A rover's balancing bar, 12 mm thick, swings over a 3 mm tray with its underside 3 mm above it, and must be halted at 14° each way by two fixed stops. Taken from the bar's pivot, each stop stands on a 5.5 mm hole in the tray, 68 mm to the side and 34 mm ahead, and at 14° the bar's straight edge passes 8 mm from the hole's centre. The bar may press with 840 N; two stops are needed a year.

A round stop meets the bar's edge the same way however it is turned on its screw, so it needs no alignment. The edge passes 8 mm from the hole's centre, which makes the outside diameter 16 mm.

The bar lies between 3 and 15 mm above the tray. At 14 mm high the sleeve faces 11 of its 12 mm, so the aluminium takes the blow and the screw's head does not.

The push acts about 9 mm up: 840 N x 9 mm = 7.6 N m of tipping. Over the 8 mm radius of the foot that is 950 N of lift, well below what a tightened M5 screw clamps with. The bore is 5.2 mm for that screw. The piece is turned and drilled from 6061-T6 rod, with 0.3 mm chamfers on its outer edges.

The model, in CadQuery:

```python
"""Differential stop. The origin is in the middle of its foot, on the tray, not at the bar's pivot; z points up."""

import cadquery as cq

DIFF_STOP_R = 8
DIFF_STOP_H = 14


def sleeve_section(bore_r, outer_r, length, edge=0.3):
    return [(bore_r, 0), (outer_r - edge, 0), (outer_r, edge), (outer_r, length - edge), (outer_r - edge, length), (bore_r, length)]


DIFF_STOP_SECTION = sleeve_section(2.6, DIFF_STOP_R, DIFF_STOP_H)

result = cq.Workplane("XZ").polyline(DIFF_STOP_SECTION).close().revolve(360, (0, 0), (0, 1))
```
